- A small support inside a low-voltage cabinet. At three places it carries a plastic wiring duct, at eight the corner of a clear guard sheet.
- It stands on a flat steel flange; take the flange's surface and its free edge as datum.
- Duct: 40 mm wide, its back lies in a plane 16 mm beyond the free edge, square to the flange, and faces away from it.
- Guard: 3 mm thick, its back lies parallel to that plane, 8 to 13 mm beyond the edge, and it is screwed on from the opposite side. Its own edge lies 10 mm above the flange surface.
- Door, at the guard's eight places: when shut it stands 4 mm above the flange surface, and ends 10 mm short of the free edge.
- Both take one M5 × 8 screw, 22 mm above the flange surface.
- Load: a hand pushing the guard with 250 N at one corner.
- 2200 a year.

Duct and guard approach from opposite sides, but their screws sit at the same height. One angle with a threaded hole right through its leg therefore serves both.

I cut it from 4.76 mm S235 by laser, bend it once and tap M5. That thickness gives almost six turns of thread, so no nut is needed where a hand could hardly reach. It also puts the guard's back 11 mm beyond the flange edge, inside its range. The bend ends 9.5 mm up, just below the guard's edge, so the guard lies flat.

The foot is 25 mm long and laps the flange by 9 mm for the weld, which leaves 1 mm to the door. The leg is 34 mm high, which leaves 12 mm above the screw. At 22 mm up, the 40 mm duct clears the flange by 2 mm.

Width is 40 mm. With 250 N at the screw, the root sees 250 × 22 / 151 mm³ = 36 MPa.

The part in FreeCAD (millimetres):

```python
"""Angle cleat. Its foot (z = 0) is welded on; its leg, whose back lies on y = 0, takes a screw.
The flange's free edge lies at y = -16."""

import math

import FreeCAD as App
import Part
from FreeCAD import Vector

X, Y = Vector(1, 0, 0), Vector(0, 1, 0)
PLATE = 4.76
CLEAT_W = 40
CLEAT_FOOT = 25
CLEAT_LEG = 34
CLEAT_HOLE = 22


def side(y, z):
    """The point (y, z) on the cleat's side at x = -CLEAT_W / 2."""
    return Vector(-CLEAT_W / 2, y, z)


def bend(r):
    """The arc of radius r about the bend's centre, from the foot to the leg."""
    c = 2 * PLATE
    k = r * math.sqrt(0.5)
    return Part.Arc(side(-c, c - r), side(-c + k, c - k), side(-c + r, c)).toShape()


# The inside radius of the bend is PLATE, the outside radius 2 * PLATE
outer = bend(2 * PLATE)
inner = bend(PLATE)
foot = Part.makePolygon([
    side(-2 * PLATE, PLATE),
    side(-CLEAT_FOOT, PLATE),
    side(-CLEAT_FOOT, 0),
    side(-2 * PLATE, 0),
])
leg = Part.makePolygon([
    side(0, 2 * PLATE),
    side(0, CLEAT_LEG),
    side(-PLATE, CLEAT_LEG),
    side(-PLATE, 2 * PLATE),
])
section = Part.Face(Part.Wire(foot.Edges + [outer] + leg.Edges + [inner]))

part = section.extrude(X * CLEAT_W)
part = part.cut(Part.makeCylinder(5 / 2, PLATE, Vector(0, 0, CLEAT_HOLE), -Y))

result = part
Part.show(result)
```
